Lid of a slim wing servo: it closes the gear room, holds the output's upper bearing and carries two mounting points. All sizes in mm, from the centre of its joint face, x towards the output, z up.

- Body 30 x 10, top face z 7.7. Lugs 2 thick on y 0, with 3 mm holes along y at x ±18, z 3.85.
- Output axis x 8.4: bearing 5 x 8 x 2 from z 5.2, up to 325 N sideways; wheel 8.64 diameter, z 1.8 to 5.0; a 4.98 shaft passes out.
- Fixed pins to be steadied: 0.99 at x -2.55, tip z 3.4; 1.19 at x 2.7, tip z 6.8. The second sets the lid's place lengthwise. Gears on it: 8.04 diameter to z 1.6, 3.87 to z 5.05, 2.6 to z 5.15. On the first: 3.55 to z 1.65, 2.3 to z 1.95.
- Part below has an 8.97 ring on the output axis, 1.6 high, of which only two posts stand, at front and rear, and a 2.005 dowel at x -13.5, 2.5 high.
- M1.6 screws at x ±13.4, y ±3.4, heads 2.8 x 0.9, must lie below the top face.
- Keep it light. Yearly need: 3,000.

Four features of the part below enter this lid at once, so only some may fit closely. The 9 mm bore round the output takes the ring with 0.03 mm of room. The 1.19 mm pin gets a 1.20 mm hole, because it sets the length. The other pin gets 1.02 mm. The dowel has a slot 2.03 mm wide and 2.08 mm long, which stops rotation and, should the 1.19 mm pin bend, lets the lid slip no more than 0.04 mm lengthwise.

6061-T6 is milled from below for the rooms and seats. The bearing presses into a 7.99 mm seat with 1 mm of wall at front and rear. A 0.1 mm relief keeps the roof off its inner ring, and 0.4 mm of roof remains there. The wall beside the output wheel is 0.5 mm.

Nothing tall stands near x -7.6, so a pocket there runs up to a 1 mm roof and saves about 0.7 g. The corners are sunk 1.1 mm, which puts the 0.9 mm heads below the face. The lugs join the body with 0.8 mm radii.

The model, in FreeCAD:

```python
"""Top case. It is built up from its joint face, z 0; the named heights count from the underside of the whole servo case, 27.8 lower."""

import math
import FreeCAD as App
import Part
from FreeCAD import Vector

CASE_L, CASE_W, CASE_H = 30, 10, 35.5
CORNER_R = 1.5
HIGH_SEAM = 27.8
EDGE = 0.15  # broken edges of the top face
LEAD_IN = 0.3
SEAT_LEAD = 0.2
WINDOW_HEAD = 24.4
SCREW_X, SCREW_Y = 13.4, 3.4
RECESS, RECESS_DEPTH = 3.2, 1.1
LUG_T, LUG_R, LUG_ROOT_R, LUG_HOLE = 2, 2, 0.8, 3
LUG_SPAN, LUG_PITCH = 42, 36
LUG_HOLE_EDGE = 0.15
OUTPUT_X = 8.4
OUTPUT_HOLE = 5.5
PIN_PITCH = 5.25
MESHES = [
    dict(pinion=7, wheel=22, centres=4.2, width=0.4, backlash=0.04, tip=2.92),
    dict(pinion=8, wheel=28, centres=PIN_PITCH, width=0.5, backlash=0.03, tip=3.24),
    dict(pinion=8, wheel=28, centres=PIN_PITCH, width=0.8, backlash=0.015, tip=3.24),
    dict(pinion=9, wheel=26, centres=PIN_PITCH, width=1.5, backlash=0.012, tip=3.55),
    dict(pinion=10, wheel=28, centres=5.7, width=3.2, backlash=0.012, tip=3.87),
]
PIN_B_X = OUTPUT_X - MESHES[4]["centres"]
PIN_A_X = PIN_B_X - PIN_PITCH
MOTOR_X = PIN_A_X - MESHES[0]["centres"]
DECK = 25.5  # floor of the gear room under the first wheel
PROUD = 0.1
WHEEL_GAP = 0.2
WHEEL_Z = [DECK + PROUD + sum(m["width"] + WHEEL_GAP for m in MESHES[:k]) for k in range(5)]  # underside of each wheel
WHEEL_TOP = [z + m["width"] for z, m in zip(WHEEL_Z, MESHES)]
HIGH_DECK = WHEEL_Z[1] - PROUD  # floor under the second wheel
CEILING = {"A": WHEEL_TOP[3] + 2 * WHEEL_GAP, "B": WHEEL_TOP[4] + WHEEL_GAP}
PLAY = 0.03
UPPER = dict(bore=5, outside=8, width=2, inner_land=5.8, outer_land=7.2)  # MR85
LOWER = dict(bore=2, outside=6, width=2.3, inner_land=3.1, outer_land=4.8)  # 692
UPPER_SEAT = UPPER["outside"] - 0.01
LOWER_TOP = HIGH_DECK - 2 * PROUD
UPPER_Z, LOWER_Z = CEILING["B"], LOWER_TOP - LOWER["width"]
POT_Z = LOWER_Z - 0.8  # the deck's underside, which carries the potentiometer
RELIEF_D, RING_RELIEF = 6.8, 0.1  # keeps the roof off the inner ring
PIN_X = {"A": PIN_A_X, "B": PIN_B_X}
PIN_BORE = {"A": 1, "B": 1.2}
PIN_PLAY = 0.01
PIN_D = {p: d - PIN_PLAY for p, d in PIN_BORE.items()}
SOCKET_D = {"A": PIN_D["A"] + PLAY, "B": PIN_BORE["B"]}  # in the top case: close on B, which carries the last mesh; a slip fit on A, for the error in pitch
PIN_PILOT = {p: d - 0.1 for p, d in PIN_BORE.items()}  # as drilled
PIN_L = {"A": 6.8, "B": 11.8}
PIN_Z = {"A": WINDOW_HEAD, "B": POT_Z}
PIN_SOCKET = {p: PIN_Z[p] + PIN_L[p] + 0.1 - CEILING[p] for p in "AB"}  # depth in the top case
CHIP_ROOM = 0.2  # drilled on past the reamed depth
GEAR_ROOM_W = 8.7
OUTPUT_ROOM_D = 9
PINION_ROOM_D = 5.2
ATTIC_X, ATTIC_L, ATTIC_TOP = -7.6, 7, 34.5  # saves weight over the motor
BAY_R = 2.1
DOWEL_D, DOWEL_L, DOWEL_X = 2, 5, 13.5  # each is captive between blind holes
DOWEL_DEPTH = {0: DOWEL_L / 2, PLAY: DOWEL_L / 2 + 0.1}  # for the press fit in the part below and for the slip fit in this lid
TOP_DOWEL_SLOT = 0.05  # the dowel's slot is this much longer than wide, for the error in pitch, as pin B centres the lid lengthwise; short, so that it still keeps the two bearings in line
CASE_CLEAR = 1.7
CORNERS = [(sx * SCREW_X, sy * SCREW_Y) for sx, sy in ((-1, -1), (1, -1), (1, 1), (-1, 1))]


def outline(quarter):
    """A face symmetric about x and y, from the square corners (x, y, radius) of its first quadrant, anticlockwise."""
    half = quarter + [(-x, y, r) for x, y, r in reversed(quarter)]
    corners = half + [(x, -y, r) for x, y, r in reversed(half)]
    points = [Vector(x, y, 0) for x, y, r in corners]
    arcs = []
    for i, (x, y, r) in enumerate(corners):
        p = points[i]
        back = (points[i - 1] - p).normalize()
        ahead = (points[(i + 1) % len(points)] - p).normalize()
        middle = p + (back + ahead) * (r * (1 - math.sqrt(0.5)))
        arcs.append((p + back * r, middle, p + ahead * r, r))
    edges = []
    for i, (start, middle, end, r) in enumerate(arcs):
        if r > 0:
            edges.append(Part.Arc(start, middle, end).toShape())
        following = arcs[(i + 1) % len(arcs)][0]
        if (following - end).Length > 1e-6:
            edges.append(Part.LineSegment(end, following).toShape())
    return Part.Face(Part.Wire(edges))


def slot(x1, x2, width):
    """A slot along x, between the centres of its ends."""
    r = width / 2
    return Part.Face(Part.Wire([
        Part.LineSegment(Vector(x1, -r, 0), Vector(x2, -r, 0)).toShape(),
        Part.Arc(Vector(x2, -r, 0), Vector(x2 + r, 0, 0), Vector(x2, r, 0)).toShape(),
        Part.LineSegment(Vector(x2, r, 0), Vector(x1, r, 0)).toShape(),
        Part.Arc(Vector(x1, r, 0), Vector(x1 - r, 0, 0), Vector(x1, -r, 0)).toShape(),
    ]))


def seat(d, depth, lead=SEAT_LEAD):
    """A flat-bottomed seat with its lead-in, up from z = 0."""
    return Part.makeCylinder(d / 2, depth).fuse(Part.makeCone(d / 2 + lead, d / 2, lead))


def stepped_hole(d, depth, drill, drill_depth, lead):
    """A reamed blind hole, with the drilled hole that runs on past it."""
    return seat(d, depth, lead).fuse(Part.makeCylinder(drill / 2, drill_depth))


def top_outline():
    """The top case in plan, with its lugs and the blends at their roots."""
    return outline([
        (LUG_SPAN / 2, LUG_T / 2, 0),
        (CASE_L / 2, LUG_T / 2, LUG_ROOT_R),
        (CASE_L / 2, CASE_W / 2, CORNER_R),
    ])


def crown_outline():
    """The top face: the plan less the four recesses for the screw heads."""
    x, y = CASE_L / 2 - RECESS, CASE_W / 2 - RECESS
    return outline([
        (LUG_SPAN / 2, LUG_T / 2, 0),
        (CASE_L / 2, LUG_T / 2, LUG_ROOT_R),
        (CASE_L / 2, y, 0),
        (x, y, RECESS / 2),
        (x, CASE_W / 2, 0),
    ])


def gear_room():
    return slot(MOTOR_X, PIN_B_X, GEAR_ROOM_W)


def attic():
    return outline([(ATTIC_L / 2, GEAR_ROOM_W / 2, BAY_R)]).translated(Vector(ATTIC_X, 0, 0))


def lug_hole():
    """Along y, through a lug that lies about y = 0, with both edges broken."""
    r, half, edge = LUG_HOLE / 2, LUG_T / 2, LUG_HOLE_EDGE
    return Part.makeCylinder(r, LUG_T, Vector(0, -half, 0), Vector(0, 1, 0)).multiFuse([
        Part.makeCone(r + edge, r, edge, Vector(0, -half, 0), Vector(0, 1, 0)),
        Part.makeCone(r + edge, r, edge, Vector(0, half, 0), Vector(0, -1, 0)),
    ])


base, high = HIGH_SEAM, CASE_H - HIGH_SEAM
case = top_outline().extrude(Vector(0, 0, high - RECESS_DEPTH))
crown = crown_outline().extrude(Vector(0, 0, RECESS_DEPTH))
crown = crown.makeChamfer(EDGE, [e for e in crown.Edges if e.CenterOfMass.z > RECESS_DEPTH - 1e-3])
case = case.fuse(crown.translated(Vector(0, 0, high - RECESS_DEPTH))).removeSplitter()

# the lugs' corners
side_view = outline([(LUG_SPAN / 2, high / 2, LUG_R)]).extrude(Vector(0, 0, 2 * CASE_W))
side_view = side_view.rotated(Vector(0, 0, 0), Vector(1, 0, 0), 90).translated(Vector(0, CASE_W, high / 2))
case = case.common(side_view)
for side in (-1, 1):
    case = case.cut(lug_hole().translated(Vector(side * LUG_PITCH / 2, 0, high / 2)))

# the dowel's slot
dowel_slot = slot(-DOWEL_X - TOP_DOWEL_SLOT / 2, -DOWEL_X + TOP_DOWEL_SLOT / 2, DOWEL_D + PLAY)
case = case.cut(dowel_slot.extrude(Vector(0, 0, DOWEL_DEPTH[PLAY]))).removeSplitter()
mouth = [
    e for e in case.Edges
    if abs(e.CenterOfMass.z) < 1e-3
    and math.hypot(e.CenterOfMass.x + DOWEL_X, e.CenterOfMass.y) < DOWEL_D / 2 + PLAY
]
case = case.makeChamfer(SEAT_LEAD, mouth)

case = case.cut(gear_room().extrude(Vector(0, 0, CEILING["A"] - base)))
case = case.cut(attic().extrude(Vector(0, 0, ATTIC_TOP - base)))
case = case.cut(Part.makeCylinder(PINION_ROOM_D / 2, CEILING["B"] - base, Vector(PIN_B_X, 0, 0)))
case = case.cut(seat(OUTPUT_ROOM_D, UPPER_Z - base).translated(Vector(OUTPUT_X, 0, 0)))
case = case.cut(Part.makeCylinder(OUTPUT_HOLE / 2, 2 * high, Vector(OUTPUT_X, 0, 0)))
case = case.cut(seat(UPPER_SEAT, UPPER["width"]).translated(Vector(OUTPUT_X, 0, UPPER_Z - base)))
case = case.cut(Part.makeCylinder(RELIEF_D / 2, UPPER["width"] + RING_RELIEF, Vector(OUTPUT_X, 0, UPPER_Z - base)))
for p in "AB":
    socket = stepped_hole(SOCKET_D[p], PIN_SOCKET[p], PIN_PILOT[p], PIN_SOCKET[p] + CHIP_ROOM, LEAD_IN)
    case = case.cut(socket.translated(Vector(PIN_X[p], 0, CEILING[p] - base)))
for x, y in CORNERS:
    case = case.cut(Part.makeCylinder(CASE_CLEAR / 2, 3 * high, Vector(x, y, -high)))

result = case.removeSplitter()
Part.show(result)
```
